- Carries a turntable's rotor and platter, and centres the record.
- Datum: centre of the 9 mm steel ball on which it stands; heights upward.
- Bronze sleeve: 14 mm bore from 0.5 to 34 mm, oiled; 0.02 to 0.06 mm of play wanted.
- Aluminium rotor: 12 mm bore from 37.5 to 55.5 mm, to be held fast and square.
- Platter: 7.5 mm clearance hole from 62.5 to 74.5 mm, with a lead-in cone below it down to 56.5 mm. The mat's top is at 75.5 mm.
- Records have a 7.24 mm hole and must find the pin easily. A clamp may be fixed on top with an M4 screw.
- Loads: 116 N down; a 30 N sideways knock at the top.
- Up to 45 rpm, 200 pieces a year.

Journal, rotor seat and record pin must share one axis, so they are one piece. I turn it from 16MnCr5, case-harden it and grind it. The M4 thread in the top, 7 mm deep, is kept soft.

The journal is 13.96 mm, giving 0.04 mm of play. A 90° cone in its lower end centres the ball. The rotor seat is 12.04 mm for a press fit, and the journal's end forms the shoulder below it. Between them an 11.4 mm relief, 2 mm long, gives the grinding wheel room.

The pin is 7.15 mm, 0.09 mm under the record's hole, and stands 13 mm above the mat with a chamfered tip. A 30 N knock on it bends the root to 30 x 32 / 35.9 = 27 MPa, which is small for this steel.

The model, in FreeCAD:

```python
"""Spindle."""

import math
import FreeCAD as App
import Part
from FreeCAD import Vector

PITCH = {2: 0.4, 2.5: 0.45, 3: 0.5, 4: 0.7, 5: 0.8}  # ISO coarse threads
PRESS = 0.04
SLIDE = 0.04
SLAB_T = 30
FOOT_H = 30
CHASSIS_T = 15
AIR_GAP = 1
DISC_T = 1
JOURNAL_D, JOURNAL_START, JOURNAL_L, ROTOR_SEAT, BALL_D = 14, 1, 37.5, 12, 9  # lengths from the ball's centre
HOUSING_DOWN = 39
CAP_L = 18
PAD_T = 3
PAD_SINK = 6.5
DIMPLE_DEPTH = 0.5
ROTOR_H = 23
REGISTER_H = 10
PLATTER_H = 50
PLATTER_GAP = 4
PIN_D = 7.15
PIN_H = 14
CHASSIS_Z = SLAB_T + FOOT_H
CHASSIS_TOP = CHASSIS_Z + CHASSIS_T
ROTOR_Z = CHASSIS_TOP + AIR_GAP + DISC_T
BALL_Z = CHASSIS_TOP - HOUSING_DOWN + CAP_L - PAD_SINK + PAD_T - DIMPLE_DEPTH + BALL_D / 2
BALL_CONE = BALL_D * math.sqrt(2) - 2 * JOURNAL_START
PLATTER_Z = CHASSIS_TOP + PLATTER_GAP
SPINDLE_SEAT_END = ROTOR_Z + ROTOR_H + REGISTER_H - BALL_Z
SPINDLE_L = PLATTER_Z + PLATTER_H + PIN_H - BALL_Z

stock = 0

d, seat, pin = JOURNAL_D - SLIDE + stock, ROTOR_SEAT + PRESS + stock, PIN_D + stock

# a 90 degree cone centres the thrust ball; the pin's M4 takes a record clamp
profile = [
    (0, BALL_D / math.sqrt(2)),
    (BALL_CONE / 2, JOURNAL_START),
    (d / 2 - 0.5, JOURNAL_START),
    (d / 2, JOURNAL_START + 0.5),
    (d / 2, JOURNAL_L),
    (ROTOR_SEAT / 2 - 0.3, JOURNAL_L),
    (ROTOR_SEAT / 2 - 0.3, JOURNAL_L + 2),
    (seat / 2, JOURNAL_L + 2),
    (seat / 2, SPINDLE_SEAT_END - 0.5),
    (seat / 2 - 0.5, SPINDLE_SEAT_END),
    (pin / 2 + 0.8, SPINDLE_SEAT_END),
    (pin / 2, SPINDLE_SEAT_END + 0.8),
    (pin / 2, SPINDLE_L - 0.3),
    (pin / 2 - 0.3, SPINDLE_L),
    (0, SPINDLE_L),
]
wire = Part.makePolygon([Vector(r, 0, z) for r, z in profile + profile[:1]])
spindle = Part.Face(wire).revolve(Vector(0, 0, 0), Vector(0, 0, 1), 360)

# blind thread, drilled three pitches deeper
top = Vector(0, 0, SPINDLE_L)
down = Vector(0, 0, -1)
drill = Part.makeCylinder((4 - PITCH[4]) / 2, 7 + 3 * PITCH[4], top, down)
thread = Part.makeCylinder(4 / 2, 7, top, down)
spindle = spindle.cut(drill.fuse(thread))

result = spindle
Part.show(result)
```
